The earth contact on the centre line of a power plug carries fault current only, and is pushed blind into a socket. It must be 4.75 mm in diameter and stand 22.5 mm proud of the plug's face.

Behind the face, all depths from it: the pin passes a 4.85 mm hole in a plate 3 mm thick, then a well 7.2 mm across. From 5.72 to 7.5 mm deep lies a brass strap with a 3.1 mm hole, which the pin must join for good, with a sound electrical contact. Behind the strap there is a free pit 5.3 mm across. The pin may shift neither forward nor back when the plug is mated or drawn. Indoor use, −40 to 60 °C; 100,000 a year.

Until it is riveted, this is a stepped round part with no undercut, so at 100,000 a year I cold-head it from C260 brass wire rather than turn it. Nickel plating keeps the contact surface clean.

The nose has a 2.2 mm radius, nearly a full round on a 4.75 mm pin, so that it finds the socket's hole. A collar 7 mm across fills the depth from the plate to the strap, 2.72 mm. It stops the pin from coming forward through the plate and gives the strap a broad face to seat on.

Behind the collar a 3 mm shank passes the strap and is upset into a head 4.5 mm across and 1.2 mm high, which fits the pit. The model shows the pin riveted; the blank has a straight shank about 4.5 mm long, 1.78 mm for the strap and 2.7 mm to fill the head. Riveting joins the two without solder or a screw that could loosen. The collar's edges and the rivet head's rear edge are rounded by 0.3 mm.

The model, in FreeCAD:

```python
"""Ground pin, as riveted to its strap."""

import FreeCAD as App
import Part
from FreeCAD import Vector

BLADE_T = 1.78
PIN_D, PIN_L, NOSE_R = 4.75, 22.5, 2.2
FACE_T = 3
JOINT_Z = -7.5
COLLAR_D = 7
RIVET_D = 3
RIVET_HEAD = 4.5
RIVET_T = 1.2
EDGE_R = 0.3
STRAP_Z = JOINT_Z + BLADE_T

pin = Part.makeCylinder(PIN_D / 2, PIN_L + FACE_T, Vector(0, 0, -FACE_T))
nose_edge = max(pin.Edges, key=lambda e: e.CenterOfMass.z)
pin = pin.makeFillet(NOSE_R, [nose_edge])

collar = Part.makeCylinder(COLLAR_D / 2, -FACE_T - STRAP_Z, Vector(0, 0, STRAP_Z))
rims = [e for e in collar.Edges if isinstance(e.Curve, Part.Circle)]
collar = collar.makeFillet(EDGE_R, rims)

rivet = Part.makeCylinder(RIVET_D / 2, BLADE_T, Vector(0, 0, JOINT_Z))

head = Part.makeCylinder(RIVET_HEAD / 2, RIVET_T, Vector(0, 0, JOINT_Z - RIVET_T))
head_edge = min(head.Edges, key=lambda e: e.CenterOfMass.z)
head = head.makeFillet(EDGE_R, [head_edge])

result = pin.multiFuse([collar, rivet, head]).removeSplitter()
Part.show(result)
```
